- Brings coolant from a pump behind a grinder's base up to the hose that feeds the moving head.
- Datum: the pipe's end inside the pump's port. x points into the port, y away from the machine, z up.
- Port: 3/4 inch pipe thread, 15 mm deep, level. The pump well's top lies 32 mm below its axis as far as x -60.
- Clamp: holds an upright 26.9 mm pipe at x -145, y -85, from z 230 to 286.
- Hose tail: 3/4 inch pipe thread, on the same upright line at z 943.
- A second pipe leaves the port at y -40, and rises at x -70, y -85.
- The base's back wall stands upright at y -140.
- Flow up to 61 l/min at about 0.5 bar. The hose may pull 50 N sideways at the top.
- Wet with coolant outside. 60 a year.

Port and clamp differ in all three directions, yet two bends are enough. The pipe runs level out of the port to x -145, turns 90 degrees into a slope toward the machine, and straightens by 27 degrees into the upright. It stays outside the second pipe all the way.

Ordinary 3/4 inch steel pipe, 26.9 mm outside and 21.1 inside, fits clamp and threads as it comes. Even the full 61 l/min flows at only 2.9 m/s.

Both bends have a 42 mm radius, about 1.6 diameters, which needs a mandrel. It leaves 103 mm straight at the port for thread and wrench, and the second bend ends some 50 mm below the clamp.

The pipe can't be screwed into a pump that already stands on its well: its upright swings some 950 mm round the port, and the base's back wall is only 140 mm away. So the second pipe and then this one are screwed into the loose pump and set upright, and the pump is lowered onto its well with both.

The top 657 mm stands free. A pull of 50 N there bends it by about 1.4 mm, at 28 MPa above the clamp, so no second clamp is needed.

The ends are threaded, and the rest is painted against the coolant.

The part in build123d (millimetres):

```python
"""Outer standpipe, in the machine's coordinates: the brief's datum lies at (385, 445, 592), and the axes run the same way."""

from collections import namedtuple
from build123d import *

PUMP_X, PUMP_Y, PUMP_Z = 470, 425, 560
PIPE_D = 26.9
PIPE_BORE = 21.1
PIPE_BEND = 42
Coolant = namedtuple("Coolant", "angle stem post valve top stand_x stand_top")
OUTER_LINE, INNER_LINE = LINES = Coolant(212, 235, 1245, 1375, 1540, 240, 1535), Coolant(226, 245, 1440, 1545, 1630, 315, 1490)
STAND_Y = 360
CUT = Mode.SUBTRACT
PUMP_PORTS = [(PUMP_X - 85, PUMP_Y + y, PUMP_Z + 32) for y in (20, -20)]
STAND_RUNS = [[port, (line.stand_x, *port[1:]), (line.stand_x, STAND_Y, 760), (line.stand_x, STAND_Y, line.stand_top)] for line, port in zip(LINES, PUMP_PORTS)]


def pipe(points, d, inside=0, bend=45):
    with BuildLine() as path:
        FilletPolyline(*points, radius=bend) if len(points) > 2 else Line(*points)
    with BuildSketch(Plane(points[0], z_dir=Vector(points[1]) - Vector(points[0]))) as section:
        Circle(d / 2)
        if inside:
            Circle(inside / 2, mode=CUT)
    sweep(section.sketch, path.wire())


run = STAND_RUNS[0]

with BuildPart() as tube:
    pipe(run, PIPE_D, PIPE_BORE, PIPE_BEND)

result = tube.part
```
